To steer a wheel, a tie rod pulls on a ball joint beside the wheel's leg. The horn holds that ball.

Datum: the kingpin's axis for x, the wheel's axis for z, the leg plate's inboard face for y, positive inboard.

- Ball: centre at (−115, 15, 180). Its M10 stud has a 14 mm hexagon seated 20 mm below the centre and takes a nut underneath. The joint tilts 18° at most, and steering already uses 13°, so the stud must stand parallel to the upright kingpin.
- The leg plate, 9.5 mm steel, has a sloping top edge from (−47, 215) to (−109, 155). The horn is welded to its face.
- A steel post, 30 mm wide, stands against the leg with its face at x −52, up to z 210; the horn is welded to it too.
- Pull: up to 2.1 kN crosswise, either way.

800 a year.

The leg's edge slopes at 44°, but the stud has only 5° of tilt to spare. A straight horn along that edge would therefore jam the joint. One bend solves it: the horn follows the slope down from the post, then turns into a level landing at z 160.

It is a strip of S355, 6.35 mm thick and 30 mm wide, laser cut and folded once with an inside radius of one thickness. The 10.2 mm hole sits in the middle of the width. It lies 8.6 mm from the start of the bend, so the stud's hexagon seats on flat metal. The hole's edge is only 3.5 mm from the bend, and folding would pull it out of round, so it is drilled after the fold.

The ball stands 23 mm above the middle of the plate, so the pull twists the landing with 2,100 × 0.023 = 48 N m. On a 30 × 6.35 mm section that is about 138 MPa in shear, which S355 bears. The rest of the strip is held along its edge by the leg and at its top by the post. The free end's corners are rounded by 10 mm.

The part in CadQuery (millimetres):

```python
"""Steering horn.

Here x runs from the kingpin's axis, y is up from the wheel's axis, and z runs across the strip from its middle, 15 mm inboard of the leg's face.
"""

import cadquery as cq

PLATE = 4.76
KEEL_T = 6.35
HORN_T = KEEL_T
STUD_HOLE = 10.2
HORN_PEAK = (-47, 215)
HORN_FOOT = (-109, 155)
HORN_W = 30
HORN_LAND, HORN_STUD_X, HORN_END = 160, -115, -129  # a level landing keeps the ball stud parallel to the kingpin

HORN_WAY = (cq.Vector(*HORN_FOOT) - cq.Vector(*HORN_PEAK)).normalized()

start = cq.Vector(*HORN_PEAK) + HORN_WAY * ((HORN_T * HORN_WAY.y - PLATE) / HORN_WAY.x)  # where it meets the post
knee = cq.Vector(*HORN_PEAK) + HORN_WAY * ((HORN_LAND - HORN_PEAK[1]) / HORN_WAY.y)
back_start = start + cq.Vector(-HORN_WAY.y, HORN_WAY.x) * HORN_T
back_knee = knee + cq.Vector(-HORN_WAY.y / (1 - HORN_WAY.x), -1) * HORN_T

horn = (
    cq.Workplane("XY", origin=(0, 0, -HORN_W / 2))
    .polyline([
        (start.x, start.y),
        (knee.x, knee.y),
        (HORN_END, HORN_LAND),
        (HORN_END, HORN_LAND - HORN_T),
        (back_knee.x, back_knee.y),
        (back_start.x, back_start.y),
    ])
    .close()
    .extrude(HORN_W)
)

# the bend, then the rounded end of the landing
horn = horn.edges("|Z").edges(cq.selectors.NearestToPointSelector((knee.x, knee.y, 0))).fillet(HORN_T)
horn = horn.edges("|Z").edges(cq.selectors.NearestToPointSelector((back_knee.x, back_knee.y, 0))).fillet(2 * HORN_T)
horn = horn.faces("<X").edges("|Y").fillet(10)

stud_hole = (
    cq.Workplane("XZ", origin=(HORN_STUD_X, HORN_LAND, 0))
    .circle(STUD_HOLE / 2)
    .extrude(10, both=True)
)

result = horn.cut(stud_hole)
```
